Design the straight crossbeam of a shuttle's lowering bogie; 200 a year. It joins two wheel carriers whose inner faces are 758 mm apart. Heights are from the rail, with the bogie raised.

Each carrier has clearance holes for M10 at heights 66.5, 89.5 and 112.5 and a 6 mm dowel hole at 78, all on the beam's centre plane. The wheels are overhung: they bend each beam end with 0.46 kN m, pressing its top and opening its foot.

A gearbox plate, 9.5 thick, is to be joined to one side, 140 from the middle. The beam passes through frame notches, 275 to 291 from the middle, whose roof is at 116.5. Between the frame's cross wall and the gearbox it has 24 mm of width. It descends 32 mm, to a cover at 21. The distance between the carriers sets the spacing of their guide bushes, so length matters.

With the notch roof at 116.5 and the cover at 21, a beam from 55 to 114 keeps 2.5 mm above when raised and 2 below when lowered. I cut it from 19.05 mm S355 plate. Bending is 0.46 kN m / (19.05 x 59² / 6) = 42 MPa.

At that height the top screw would break out of the edge. Past the notches, from 340 outward, the beam therefore flares up to 124. The flare also moves the pressing edge 10 mm further from the lowest screw, which lowers its pull.

Each end has three M10 threads, 24 deep, and a 6 mm dowel hole. The gearbox plate is welded on first, and the beam is milled to 758 afterwards, so welding shrinkage doesn't reach the bushes. Three 9 mm holes along the middle hold it in the fixture for both steps; there bending stress is low.

CAD program (FreeCAD, mm):

```python
"""Straight tie."""

import FreeCAD as App
import Part
from FreeCAD import Vector

Y = Vector(0, 1, 0)
SIDES = (1, -1)
PITCH = {3: 0.5, 4: 0.7, 5: 0.8, 6: 1, 8: 1.25, 10: 1.5, 12: 1.75}
TAP_DRILL = {3: 2.5, 4: 3.3, 5: 4.2, 6: 5, 8: 6.8, 10: 8.5, 12: 10.2}
CLEARANCE = {3: 3.4, 4: 4.5, 5: 5.5, 6: 6.6, 8: 9, 10: 11, 12: 13.5}
PIN_TIGHT = 5.98
PIN_DEPTH = 10
CARRIER_X = 379
TIE_T = 19.05
TIE_Z = (55, 114)
TIE_FLARE = (340, 365, 124)
TIE_SCREWS_Z = (66.5, 89.5, 112.5)
TIE_PIN_Z = 78


def drill(shape, spots, way, d, depth):
    return shape.cut([Part.makeCylinder(d / 2, depth, Vector(*at), way) for at in spots])


def tap(shape, spots, way, m, depth):
    """Blind threads, drilled two pitches deeper."""
    shape = drill(shape, spots, way, TAP_DRILL[m], depth + 2 * PITCH[m])
    return drill(shape, spots, way, m, depth)


def bar(points):
    """A bar through corners (x, z) or (x, z, radius)."""
    corners = [Vector(p[0], -TIE_T / 2, p[1]) for p in points]
    shape = Part.Face(Part.makePolygon(corners + corners[:1])).extrude(Y * TIE_T)
    for x, z, r in (p for p in points if len(p) == 3):
        edges = [e for e in shape.Edges if e.CenterOfMass.distanceToPoint(Vector(x, 0, z)) < 0.001]
        shape = shape.makeFillet(r, edges)
    return shape


def both_ways(half):
    """Corners on the right, followed by their mirror images."""
    return [*half, *[(-p[0], *p[1:]) for p in reversed(half)]]


TIE_JIG_HOLES = [(x, -TIE_T / 2, sum(TIE_Z) / 2) for x in (-330, 0, 330)]  # for the fixture that holds it for welding and milling


def tie_bar(corners):
    tie = bar(corners)
    tie = drill(tie, TIE_JIG_HOLES, Y, CLEARANCE[8], TIE_T)
    for sx in SIDES:
        inward = Vector(-sx, 0, 0)
        tie = tap(tie, [(sx * CARRIER_X, 0, z) for z in TIE_SCREWS_Z], inward, 10, 24)
        tie = drill(tie, [(sx * CARRIER_X, 0, TIE_PIN_Z)], inward, PIN_TIGHT, PIN_DEPTH)
    return tie


def tie_end(end):
    """Flared, for the moment of the overhung wheels."""
    return [(end, TIE_Z[0]), (end, TIE_FLARE[2]), (*TIE_FLARE[1:], 10), (TIE_FLARE[0], TIE_Z[1], 20)]


def straight_tie_corners(end):
    return both_ways(tie_end(end))


def make_straight_tie():
    """Milled to length after welding, as it sets the spacing of the guide bushes."""
    return tie_bar(straight_tie_corners(CARRIER_X))


result = make_straight_tie()
Part.show(result)
```
